A camera looks out of a sealed pod through a small glass pane. Design the frame that keeps the pane in place.

- Pocket in the pod's face: 38 x 28 mm, corner radius 6, 4 mm deep. The glass, 37.6 x 27.6 x 2 mm, lies on its floor.
- Opening behind the glass: 32 x 22 mm.
- Lens: 15 mm aperture on the centre, 2.5 mm behind the glass's outer face. It needs a free view of at least 35 degrees to each side of its axis.
- Gas in the pod pushes the glass outward with up to 1 bar, about 70 N.
- Lamps sit close by and must not glare into the lens.
- Sewage, grit, and cleaning with a brush.
- Quantity: 60 a year.

There is no width for screws round the glass, so the frame is bonded into the pocket. It is milled from 6061-T6 and anodised black against glare.

The outside is 37.8 x 27.8 mm, which leaves 0.1 mm all round for adhesive. It is 2.5 mm thick: 2 mm fills the pocket and 0.5 stands proud. The bonded edge is about 121 x 2 = 242 mm², so 70 N puts only 0.3 MPa on it.

The opening is 30.5 x 21 mm and overlaps the glass by at least 3.3 mm. A plain edge would cut the view at 31 degrees up and down: 3 mm of height over 5 mm of depth. A 1.5 mm chamfer on the outer edge opens it to 40 degrees. The opening's 3.3 mm corners are cut with an ordinary end mill.

CAD program (build123d, mm):

```python
"""Window bezel."""

from functools import cache
from build123d import *

WINDOW_T = 2
GLASS = (38, 28, 6)
PLANES = {"x": Plane.YZ, "y": Plane(origin=(0, 0, 0), x_dir=(1, 0, 0), z_dir=(0, -1, 0)), "z": Plane.XY}


def outline(points):
    """A closed sketch through (u, v) or (u, v, corner radius)."""
    with BuildSketch(mode=Mode.PRIVATE) as sketch:
        with BuildLine():
            Polyline(*[p[:2] for p in points], close=True)
        make_face()
        for u, v, radius in (p for p in points if len(p) == 3 and p[2]):
            fillet(sketch.vertices().sort_by_distance((u, v, 0))[0], radius)
    return sketch.sketch


def rect(u0, u1, v0, v1, r=0):
    return outline([(u0, v0, r), (u1, v0, r), (u1, v1, r), (u0, v1, r)])


def panel(w, h, r=0, at=(0, 0)):
    return rect(at[0] - w / 2, at[0] + w / 2, at[1] - h / 2, at[1] + h / 2, r)


def grown(shape, by):
    with BuildSketch(mode=Mode.PRIVATE) as sketch:
        add(shape)
        offset(amount=by)
    return sketch.sketch


def pad(axis, sketch, lo, hi, mode=Mode.ADD):
    """Extrudes a sketch along an axis; it is drawn in the other two, in the order x, y, z."""
    plane = PLANES[axis].offset(-hi if axis == "y" else lo)
    extrude(plane * sketch, amount=hi - lo, dir=plane.z_dir, mode=mode)


def pocket(axis, sketch, lo, hi):
    pad(axis, sketch, lo, hi, Mode.SUBTRACT)


@cache
def make_window_bezel():
    with BuildPart() as bezel:
        pad("z", grown(panel(*GLASS), -0.1), 0, WINDOW_T + 0.5)
        pocket("z", panel(GLASS[0] - 7.5, GLASS[1] - 7, 3.3), 0, WINDOW_T + 0.5)
        chamfer(bezel.faces().sort_by(Axis.Z)[-1].inner_wires()[0].edges(), 1.5)
    return bezel.part


result = make_window_bezel()
```
